Both ends of a servo motor's rotor need a plate that closes the stack of sheets and gives metal that can be drilled away to balance the rotor. 10,000 are needed a year.

- The shaft's seat is knurled, 30.06 mm across. Keys 3 mm wide stand on it in one line and reach 16.2 mm from the axis. One of the plates has to pass over all of them.
- At each end of the core eight magnets lie between radii of 22.3 and 26.3 mm, and their ends face the plate. Their flux must not leak through it.
- The finished rotor is pushed through a stator bore of 54.4 mm.
- There are 3 mm of seat for the plate at the rear end. At the front end the plate lies against a collar of the shaft, 37 mm across.
- It turns at 2,000 rpm, reverses often, and gets as hot as 120 °C.

Ordinary steel across the magnets' ends would short part of their flux, so the plate is stainless steel 304, which is practically non-magnetic. It is blanked from 2 mm strip, bore and rim together, so that it adds little unbalance of its own.

The 30 mm bore presses on the knurl. A keyway 3.04 mm wide reaches 16.4 mm from the axis and clears the keys by 0.2 mm, so the first plate can slide over the whole row.

At 52 mm across, the plate covers nearly all of the magnets' ends and keeps 1.2 mm from the stator's bore on each side. It also leaves a ring to drill. At the rear end a 5 mm hole right through removes π/4 × 5² × 2 × 0.0079 = 0.31 g, and at 19 mm radius, clear of the magnets, that corrects about 6 g mm. At the front end only 22.3 − 18.5 = 3.8 mm is free between the collar and the magnets, so the holes there are 3 mm, at 20.4 mm radius: each removes π/4 × 3² × 2 × 0.0079 = 0.11 g and corrects about 2.3 g mm. Both plates are the same, so one die serves both ends.

The model, in build123d:

```python
"""Balancing plate."""

from build123d import *

CORE_D = 30
ROTOR_KEY = (3, 16, 1.8, 1.4)
KEY_ANGLE = 90
KEY_PLAY = 0.04
PLATE_D, PLATE_T = 52, 2


def annulus(inner, outer, z=0):
    with BuildSketch(Plane.XY.offset(z)) as sketch:
        Circle(outer)
        Circle(inner, mode=Mode.SUBTRACT)
    return sketch.sketch


def keyways(sizes, bore, angles):
    with BuildSketch() as ways:
        with Locations(*[Rot(0, 0, a) * Pos(bore / 2, 0) for a in angles]):
            RectangleRounded(2 * sizes[3], sizes[0] + KEY_PLAY, 0.2)
    return ways.sketch


with BuildPart() as plate:
    extrude(annulus(CORE_D / 2, PLATE_D / 2), amount=PLATE_T)
    extrude(keyways(ROTOR_KEY, CORE_D, [KEY_ANGLE]), amount=PLATE_T, mode=Mode.SUBTRACT)

result = plate.part
```
